- Closes the battery bay in the belly of a toy quadcopter; a child opens it with a fingernail at every charge.
- Datum: middle of the bay, x along it, z up from the floor the craft stands on.
- Opening: 49.8 x 21.4 mm, outer face at z 14. Four small ribs stop a cover at z 15.
- At each end two lips, 2.4 wide at y ±5.5, reach in to x ±23.8 and fill z 14 to 15.
- The wall at +x has a nail notch, 6.6 wide, up to z 17.
- Free room above the +x end: x 18.9 to 23.7, 14 wide, up to z 22.8.
- A 10 g battery, 32 x 20 x 8, rests on the cover under light foam pressure and must stay in through crashes.
- No loose pieces, no tools.
- 100,000 a year.

Frequent opening by a child speaks against screws, but a latch would leave a hazard. The 32 x 20 x 8 battery fits the small-parts cylinder, 31.7 mm across, and ASTM F963 lets no such battery in a toy be reached without a coin or a screwdriver; a fingernail would open a latch. So I drew the door as an ABS moulding with a captive M2 screw. This goes against the brief's "no tools", which can't stand for this battery, and nor can the fingernail: the lead engineer has to strike both. The plate is 48.8 x 21 mm and 1 mm thick, 0.2 mm clear of the bay's sides. Two tabs hook over the lips at one end, each overlapping by 0.65 mm. The screw holds the other end, where the plate is notched round the lips.

The screw is a countersunk M2 x 6 at x 21. Its head is 1.2 mm high, 0.2 more than the plate, so a pad makes the plate 2 mm thick round it and leaves 0.8 mm above the head. A nylon retaining washer, 4 mm across and 0.8 thick, is pressed onto the thread above the pad and keeps the screw on the door. As the screw is undone, the washer pushes the plate's end about 3 mm out of the belly, where a finger takes it. When shut, the head lies 0.1 mm inside the belly's face, so it doesn't catch when the craft slides along a floor on its belly, with its arms folded up. At the tabs, the foam presses the door down by its 0.2 mm of play. The plate's upper edges are chamfered 0.45 mm to find the opening.

The screw needs a hold in the lower shell, and I ask its designer for that. The bay's roof, open above this end, has to be closed from z 20.4 to 21.4 and carry a 6 mm boss at x 21, down to z 17. In the boss sits a brass M2 insert 3 mm long, which outlasts a thread in ABS when the door is opened at every charge. Its hole runs up to z 20.4, as the screw's tip reaches z 20.1. The nail notch has no more use and can be closed too.

The model, in build123d:

```python
"""Battery door. Two tabs lie on the lips at one end of the bay; a captive screw holds the other end."""

from build123d import *

WALL = 1.0
DRAFT, SHUT_OFF = 1.0, 3.5  # degrees; the second where the halves of a mould slide onto each other
BAY_FOOT = 14
BAY_ROOM_HALF = 10.7
POCKET_ROOF = 24.1
DOOR_T = 1.0
DOOR_PLAY = 0.2
DOOR_HALF = 24.4
DOOR_LEAD = 0.45
LIP_X, LIP_Y, LIP_W, LIP_TOP, LIP_PLAY = 23.8, 5.5, 2.4, BAY_FOOT + DOOR_T, 0.5
TAB_BARB = 0.65
SCREW_X, SCREW_HOLE, SCREW_SINK = 21, 2.2, 4.6  # countersunk M2 x 6, its head 0.1 mm inside the belly's face; a nylon washer on the thread keeps it captive
SCREW_PAD = (4.2, 6, 2)  # the thicker plate round the screw


def drafted(sketch, start, end, angle=DRAFT):
    """The plan as it is at height start, narrowing by the draft on its way up or down to end."""
    face = sketch.faces()[0].moved(Pos(0, 0, start))
    with BuildPart() as prism:
        extrude(face if face.normal_at().Z > 0 else -face, amount=abs(end - start), taper=angle)
        if end < start:
            mirror(about=Plane.XY.offset(start), mode=Mode.REPLACE)
    return prism.part


def block(length, width, start, end, at=(0, 0), angle=DRAFT):
    """A drafted rectangular block."""
    with BuildSketch() as plan:
        with Locations(at):
            Rectangle(length, width)
    return drafted(plan.sketch, start, end, angle)


def slab(points, half, plane=Plane.XZ):
    """A polygon drawn on an upright plane and carried half to each side."""
    with BuildPart() as part:
        with BuildSketch(plane):
            with BuildLine():
                Polyline(*points, close=True)
            make_face()
        extrude(amount=half, both=True)
    return part.part


def flanks(width, middle=0):
    """The width of a tab."""
    return block(12, width, BAY_FOOT, POCKET_ROOF, (LIP_X, middle), SHUT_OFF)


DOOR_LEDGE, DOOR_BACK, DOOR_BARB = LIP_TOP + DOOR_PLAY, LIP_X - DOOR_PLAY, LIP_X + TAB_BARB

ledge, barb, heel = DOOR_LEDGE, DOOR_BARB, DOOR_BACK - 0.05
with BuildPart() as tabs:
    add(slab([(heel - WALL, BAY_FOOT), (heel + 0.05, BAY_FOOT), (heel + 0.07, ledge), (barb, ledge), (barb - 0.02, ledge + 0.6), (barb - 0.4, ledge + WALL),
              (heel - WALL + 0.4, ledge + WALL), (heel - WALL + 0.05, ledge + 0.5)], 2 * LIP_Y))
    add([flanks(LIP_W, LIP_Y), flanks(LIP_W, -LIP_Y)], mode=Mode.INTERSECT)
with BuildPart() as door:
    with BuildSketch(Plane.XY.offset(BAY_FOOT)):
        RectangleRounded(2 * DOOR_HALF, 2 * (BAY_ROOM_HALF - DOOR_PLAY), 0.6)
    extrude(amount=DOOR_T)
    chamfer(door.faces().sort_by(Axis.Z)[-1].edges(), DOOR_LEAD)
    with BuildSketch(Plane.XY.offset(BAY_FOOT)):
        with Locations((heel, LIP_Y), (heel, -LIP_Y)):
            Rectangle(6, LIP_W + 2 * LIP_PLAY, align=(Align.MIN, Align.CENTER))
        with Locations((-heel, LIP_Y), (-heel, -LIP_Y)):
            Rectangle(6, LIP_W + 2 * LIP_PLAY, align=(Align.MAX, Align.CENTER))
    extrude(amount=DOOR_T, mode=Mode.SUBTRACT)
    add(tabs.part, rotation=(0, 0, 180))
    add(block(SCREW_PAD[0], SCREW_PAD[1], BAY_FOOT, BAY_FOOT + SCREW_PAD[2], (SCREW_X, 0)))
    with Locations((SCREW_X, 0, BAY_FOOT)):
        Cylinder(SCREW_HOLE / 2, 9, mode=Mode.SUBTRACT)
        Cone(SCREW_SINK / 2, SCREW_HOLE / 2, (SCREW_SINK - SCREW_HOLE) / 2, align=(Align.CENTER, Align.CENTER, Align.MIN), mode=Mode.SUBTRACT)

result = door.part
```
